Two fingers turn this wheel to slew a toy excavator. It stands on an upright steel axle, 4.0 mm in diameter, with three flats 1.6 mm from the axis.

Heights are from the top of a small pulley on the same axle, on which the wheel rests. The axle ends at 13.3 mm, and a push-on collar above the wheel needs 4.5 mm of that.

A rubber tyre goes round the wheel for grip. It is a round cord of 4.6 mm, 33.0 mm in outside diameter, with a rib on its inner side that tapers from 3.2 mm to 1.2 mm wide and reaches in to 21.0 mm diameter. It must not roll off under a thumb.

The drive slips at roughly 20 N mm, so the wheel never carries more. 50,000 a year, in a bright colour.

The torque is tiny, so looks and tyre grip decide the shape. Coloured ABS, moulded, does it without paint.

The wheel is 25.6 mm in diameter and 6.4 mm high, which leaves room for the collar. Its bore follows the axle's three flats with 0.08 mm a side, so it drives without a screw.

The tyre's groove copies the tyre's section but is 0.8 mm larger in diameter, so the rubber is always stretched. The rib sits 1.9 mm deep. To come off, its 21.0 mm inner edge would have to stretch to 25.6 mm, more than a fifth.

Two slides form the groove, and the halves form the faces. These are recessed to a 2.6 mm web, which keeps the moulding thin and puts solid plastic behind the groove's root. Three bosses with 3.6 mm holes stand on the web.

CAD program (build123d, mm):

```python
"""Handwheel. z = 0 is its mid-height, 3.2 mm above the top of the small pulley it rests on."""

from build123d import *

DRAFT = 1.0
AXLE_D = 4.0
AXLE_FLAT = 1.6
AXLE_FIT = 0.08  # a side, in the wheel's bore
WHEEL_HUB_D = 8.4
HANDWHEEL_D, HANDWHEEL_W, HANDWHEEL_WEB = 25.6, 6.4, 2.6
HANDWHEEL_RECESS_D, HANDWHEEL_FLOOR_D = 23.4, 20.0
BOSS_D, BOSS_RADIUS, BOSS_HOLE, BOSS_H = 6.4, 7.8, 3.6, 5.2
TYRE_D, TYRE_CORD = 33.0, 4.6
TYRE_STRETCH = 0.8  # its groove is so much larger across
BEAD_D, BEAD_W, BEAD_ROOT_W = 21.0, 3.2, 1.2  # a rib inside the tyre sits deep in the groove: it must stretch by a fifth to come off


def three_flats(fit=0.0):
    with BuildSketch() as section:
        Circle(AXLE_D / 2 + fit)
        RegularPolygon(AXLE_FLAT + fit, 3, major_radius=False, mode=Mode.INTERSECT)
    return section.sketch


BLEND = 0.6  # where the web meets the rim


def turned(*half_section, mirrored=False):
    """A section of (radius, z) or (radius, z, blend) to revolve about z; mirrored adds its image below z = 0."""
    corners = [*half_section, *((r, -z, *blend) for r, z, *blend in half_section[::-1] if z and mirrored)]
    with BuildSketch(Plane.XZ) as section:
        Polygon(*(corner[:2] for corner in corners), align=None)
        for r, z, blend in (corner for corner in corners if len(corner) == 3):
            fillet(section.vertices().sort_by_distance((r, z, 0))[0], blend)
    return section.sketch


def tyre_section(stretch=0.0):
    """A round cord with a rib on its inner side."""
    middle, root = (TYRE_D + stretch - TYRE_CORD) / 2, (BEAD_D + stretch) / 2
    with BuildSketch(Plane.XZ) as section:
        with Locations((middle, 0)):
            Circle(TYRE_CORD / 2)
        flank = middle - TYRE_CORD / 4
        Polygon((root, -BEAD_ROOT_W / 2), (flank, -BEAD_W / 2), (flank, BEAD_W / 2), (root, BEAD_ROOT_W / 2), align=None)
    return section.sketch


half, hub = HANDWHEEL_W / 2, WHEEL_HUB_D / 2
with BuildPart() as part:
    revolve(turned((0, half), (hub - 0.1, half), (hub, HANDWHEEL_WEB / 2), (HANDWHEEL_FLOOR_D / 2, HANDWHEEL_WEB / 2, BLEND),
                   (HANDWHEEL_RECESS_D / 2, half), (HANDWHEEL_D / 2, half), mirrored=True), Axis.Z)
    with BuildSketch():
        with PolarLocations(BOSS_RADIUS, 3):
            Circle(BOSS_D / 2)
    extrude(amount=BOSS_H / 2, both=True, taper=DRAFT)
    revolve(tyre_section(TYRE_STRETCH), Axis.Z, mode=Mode.SUBTRACT)
    with PolarLocations(BOSS_RADIUS, 3):
        Hole(BOSS_HOLE / 2)
    extrude(three_flats(AXLE_FIT), amount=HANDWHEEL_W, both=True, mode=Mode.SUBTRACT)

result = part.part
```
